- Housing of a small brushless motor. Datum: its axis and open lower end, z up; mm.
- Sits in a 16.02 bore; upper face at z 11.7 against a deck, pulled up by two M1.6 screws at radius 5.4, opposite each other on a line 60° from the wire exit. They may enter 1.65.
- Stator: Ø14.4, z 4 to 9, bonded. Its key is 6.35 wide, 0.6 high, reaching radius 7.8.
- End cap: Ø14.88, z 0 to 1, bonded.
- Sensor board above the cap: tongue 6.25 wide, reaching radius 7.8. It must agree with the stator within 1.5°.
- Upper bearing: Ø4, flange Ø5 × 0.6, flange underside at z 9.5; bonded, not squeezed.
- Nine wires leave on one side, below z 5.
- 11 mN·m; 3.9 W to carry outward. 1,500 a year.

Stator, bearing and cap must be concentric, so their bores are turned from the open end. Free-cutting steel turns cleanly and gives the M1.6 screws a sound thread in a front wall of only 1.6 mm. Nickel plating keeps off rust.

The outside is 16 mm, a slip fit that passes heat to the bore round it. The stator's bore is 14.44 mm, which leaves room for adhesive and a 0.78 mm wall. It steps in to 13.6 mm at z 9, where the stator stops. The bearing's hole is 4.02 mm, so bonding doesn't squeeze the thin ring.

One slot, 6.4 mm wide and open up to z 5.4, does three jobs: it lets the wires out and takes both keys. Its play is 0.05 mm on the stator and 0.15 mm on the board. At radius 7.8 that is about 1.5° in all, the limit for timing.

The part in build123d (millimetres):

```python
"""Motor can."""

import math
from collections import namedtuple
from build123d import *

SLIP = 0.02
GLUE = 0.04
LEAD_IN, EDGE = 0.3, 0.15  # chamfers of seats and of small parts


def polar(r, degrees):
    return r * math.cos(math.radians(degrees)), r * math.sin(math.radians(degrees))


Bearing = namedtuple("Bearing", "bore outside width land")
SMALL = Bearing(1.5, 4, 2, 2.3)
SMALL_SEAT_D = SMALL.outside + SLIP
MOTOR_D = 16
MOTOR_L = 11.7
FRONT_T = 1.6
STATOR_D, STATOR_BORE, STACK_Z, STACK_L, STATOR_STEP = 14.4, 8, 4, 5, 13.6
SLOTS = 6
CAP_D = 14.9
CAP_T = 1
KEYWAY_W, KEYWAY_H, KEYWAY_R = 6.4, 5.4, 0.8  # one slot in the can lets the wires out and clocks the stator and the Hall board
SMALL_D = 1.6
MOTOR_SCREW_R = 5.4
MOTOR_SCREW_ANGLE = 360 / SLOTS
CAN_HOLES = [polar(j * MOTOR_SCREW_R, MOTOR_SCREW_ANGLE) for j in (-1, 1)]
UPRIGHT = (Align.CENTER, Align.CENTER, Align.MIN)


def peg(d, z0, z1, *spots, mode=Mode.ADD):
    with Locations(*[(x, y, z0) for x, y in spots or [(0, 0)]]):
        Cylinder(d / 2, z1 - z0, align=UPRIGHT, mode=mode)


def bore(d, z0, z1, *spots):
    peg(d, z0, z1, *spots, mode=Mode.SUBTRACT)


def rims(piece, d, *heights):
    """The circular edges of that diameter at those heights."""
    return [e for e in piece.edges().filter_by(GeomType.CIRCLE)
            if abs(e.radius - d / 2) < 1e-4 and any(abs(e.arc_center.Z - z) < 1e-4 for z in heights)]


def lead_section(x, width, height, radius, z=0):
    with BuildSketch(Plane.YZ.offset(x)) as section:
        with Locations((0, z)):
            RectangleRounded(width, height, radius)
    return section.sketch


FRONT_Z = MOTOR_L - FRONT_T

with BuildPart() as can:
    peg(MOTOR_D, 0, MOTOR_L)
    bore(CAP_D, 0, CAP_T)
    bore(STATOR_D + GLUE, 0, STACK_Z + STACK_L)
    bore(STATOR_STEP, 0, FRONT_Z)
    bore(SMALL_SEAT_D, FRONT_Z, MOTOR_L)
    bore(SMALL_D, FRONT_Z, MOTOR_L, *CAN_HOLES)
    chamfer(rims(can, MOTOR_D, MOTOR_L), LEAD_IN)
    chamfer(rims(can, CAP_D, 0), EDGE)
    extrude(lead_section(STATOR_BORE / 2, KEYWAY_W, 2 * KEYWAY_H, KEYWAY_R), amount=MOTOR_D, mode=Mode.SUBTRACT)

result = can.part
```
